Carries the upright intermediate shaft of a belt drive on a robot's arm, and must move to tension the belt. Datum: shaft axis on the arm's top face; the belt pulls toward −x.

- Shaft: hangs down through the arm in two ball bearings, 15 × 28 × 7 mm, 16 mm apart. It enters with its bearings from above.
- Driving pull of the belt: about 260 N at peak, 11 mm below the top face; pretension comes on top. A second belt, 29 mm below the face, pulls the other way with about 100 N.
- Arm: four M4 threads at x ±14, y ±30. Between them lies an open channel 42 mm wide.
- Tensioning: about 5 mm along x. A fixed bracket's end face stands at x −49.5; it is solid from y 34 to 48 on both sides and can be pushed against.
- Two M4 screws that tension the second belt push toward −x against this part's end face, at x 24, y ±29, 4 mm above the arm's top face.
- A post for a cable tie, with an M4 stud, stands at x 0, y 28.
- 400 a year.

The belt pulls below the lower bearing, so the bearings should sit low. The lower one rests on a 2 mm lip just above the arm. With its middle at 5.5 mm and 23 mm between bearings, 260 N gives 260 × (1 + 16.5 / 23) = 447 N on the lower and 187 N on the upper, before pretension. The second belt's pull relieves both.

I mill the part from 6061-T6: a 10 mm foot, with a 38 mm boss 36 mm high. One 28 mm bore from above takes both bearings in line, and a circlip groove over the upper one keeps them in.

The foot bridges the channel and has four slots for 5 mm of travel. Two wings at its front end reach out to y ±48. Each has an M4 thread at y ±42.5, where a jack screw meets the bracket's solid end. The two screws tension the belt and keep the part from turning on the arm. The foot's flat underside keeps the shaft upright.

CAD program (OpenSCAD, mm):

```openscad
// Bearing carrier.

$fn = 96;
eps = 0.01;

LEAD_IN = 0.5;
CLEARANCE_M4 = 4.5;
BRACKET_W = 96;
SLOT_TRAVEL = 5;
CARRIER_L = 48;
CARRIER_W = 74;
CARRIER_T = 10;
CARRIER_BOSS_D = 38;
CARRIER_H = 36;
CARRIER_LIP = 2;
CARRIER_LIP_D = 24;
CARRIER_SLOT = [14, 30];
WING_L = 10;
WING_R = 5;
JACK_D = 4;
JACK_Y = 42.5;
BALL_OD = 28;
BALL_W = 7;
BALL_GAP = 16;
CIRCLIP_D = 29.4;
CIRCLIP_GROOVE_W = 1.3;
TIE_POST_D = 4;
TIE_POST_Y = 28;

CIRCLIP_Z = CARRIER_LIP + 2 * BALL_W + BALL_GAP;

function unit(v) = v / norm(v);
function xy(c) = [c[0], c[1]];

// The arc that rounds the square corner p, between its neighbours a and b.
function corner_arc(a, p, b, r) =
    let (u = unit(a - p), v = unit(b - p), centre = p + r * (u + v), steps = $fn / 4)
    [for (k = [0:steps]) centre - r * (v * cos(90 * k / steps) + u * sin(90 * k / steps))];

// A flat outline from square corners [x, y, radius].
module rounded(corners) {
    n = len(corners);
    polygon([
        for (k = [0:n - 1])
            each corner_arc(xy(corners[(k + n - 1) % n]), xy(corners[k]),
                            xy(corners[(k + 1) % n]), corners[k][2])
    ]);
}

// An H7 bore with its lead-in, down from z = 0.
module seat(d, depth) {
    rotate_extrude()
        polygon([
            [0, eps], [d / 2 + LEAD_IN, eps], [d / 2 + LEAD_IN, 0],
            [d / 2, -LEAD_IN], [d / 2, -depth], [0, -depth]
        ]);
}

module carrier_foot() {
    front = -CARRIER_L / 2;
    wing = WING_L - CARRIER_L / 2;
    side = [
        [front, BRACKET_W / 2, 1],
        [wing, BRACKET_W / 2, 1],
        [wing, CARRIER_W / 2, WING_R],
        [CARRIER_L / 2, CARRIER_W / 2, 3]
    ];
    rounded([
        for (c = side) [c[0], -c[1], c[2]],
        for (k = [len(side) - 1:-1:0]) side[k]
    ]);
}

module carrier_slots() {
    for (x = [-1, 1], y = [-1, 1])
        translate([x * CARRIER_SLOT[0], y * CARRIER_SLOT[1]])
            hull()
                for (end = [-1, 1])
                    translate([end * SLOT_TRAVEL / 2, 0])
                        circle(d = CLEARANCE_M4);
}

module carrier() {
    difference() {
        union() {
            linear_extrude(CARRIER_T) carrier_foot();
            cylinder(d = CARRIER_BOSS_D, h = CARRIER_H);
        }

        translate([0, 0, -eps])
            linear_extrude(CARRIER_T + 2 * eps) carrier_slots();

        translate([0, TIE_POST_Y, -eps])
            cylinder(d = TIE_POST_D, h = CARRIER_T + 2 * eps);

        for (side = [-1, 1])
            translate([-CARRIER_L / 2 - eps, side * JACK_Y, CARRIER_T / 2])
                rotate([0, 90, 0])
                    cylinder(d = JACK_D, h = WING_L + WING_R + eps);

        translate([0, 0, CARRIER_H])
            seat(BALL_OD, CARRIER_H - CARRIER_LIP);
        translate([0, 0, -eps])
            cylinder(d = CARRIER_LIP_D, h = CARRIER_H + 2 * eps);

        translate([0, 0, CIRCLIP_Z])
            cylinder(d = CIRCLIP_D, h = CIRCLIP_GROOVE_W);
    }
}

carrier();
```
